A model truck's shock absorber needs a piston that damps it by moving through oil. The cylinder is anodised aluminium with a 7.0 mm bore, and the stroke is 14.5 mm. The piston rides on a 2.0 mm polished rod between two spring clips, each 4 mm across, whose facing sides are 2.05 mm apart. Oil must pass from one side to the other in both directions, and the passages must not be covered by the clips. The springs are very soft, under 1 N at rest, so friction on the bore matters more than strength. Annual need: 12,000.

With so little spring force, the piston must not drag. I mould it in acetal, which slides well on anodised aluminium and doesn't swell in oil. It is 6.8 mm across, 0.1 mm clear of the bore all round, with 0.2 mm radii on both rims so that no edge scrapes. It is 2.0 mm thick, which leaves 0.05 mm between the clips, and its 2.06 mm hole slips over the rod.

The oil passes through two ports of 1.2 mm diameter, centred 3.2 mm from the axis. They break out through the rim as open notches. Their inner edge is at 2.6 mm radius, so the clips, which reach 2 mm, never cover them. The gate goes on a flat face between clip and rim, where its mark can't touch the bore.

The model, in build123d:

```python
"""Piston."""

import math
from build123d import *

SHOCK_BORE = 7
PISTON_T = 2


def rounded_path(corners):
    """For each corner of a closed outline: where its arc starts, its middle, its end and its centre."""
    arcs = []
    for before, here, after in zip(corners[-1:] + corners[:-1], corners, corners[1:] + corners[:1]):
        p, radius = Vector(*here[:2]), here[2] if len(here) > 2 else 0
        a, b = (Vector(*before[:2]) - p).normalized(), (Vector(*after[:2]) - p).normalized()
        half, inward = math.acos(max(-1, min(1, a.dot(b)))) / 2, (a + b).normalized() if radius else a
        centre = p + inward * (radius / math.sin(half))
        arcs.append((p + a * (radius / math.tan(half)), centre - inward * radius, p + b * (radius / math.tan(half)), centre))
    return arcs


def outline(corners):
    """A face from corners (x, y) or (x, y, radius)."""
    arcs, edges = rounded_path(list(corners)), []
    for (start, middle, end, _), (following, *_) in zip(arcs, arcs[1:] + arcs[:1]):
        if (end - start).length > 1e-6:
            edges.append(Edge.make_three_point_arc(start, middle, end))
        edges.append(Edge.make_line(end, following))
    face = Face(Wire(edges))
    return face if face.normal_at().Z > 0 else -face


def turned(profile, on=Plane.XY, mode=Mode.ADD, arc=360):
    """Revolves corners (r, z) or (r, z, radius) about a plane's z axis."""
    section = Plane(on.origin, on.x_dir, -on.y_dir) * outline(profile)
    return revolve(section, Axis(on.origin, on.z_dir), arc, mode=mode)


with BuildPart() as piston:
    turned([(1.03, 0), (SHOCK_BORE / 2 - 0.1, 0, 0.2), (SHOCK_BORE / 2 - 0.1, PISTON_T, 0.2), (1.03, PISTON_T)])
    with PolarLocations(3.2, 2):  # oil ports
        Hole(0.6)

result = piston.part
```
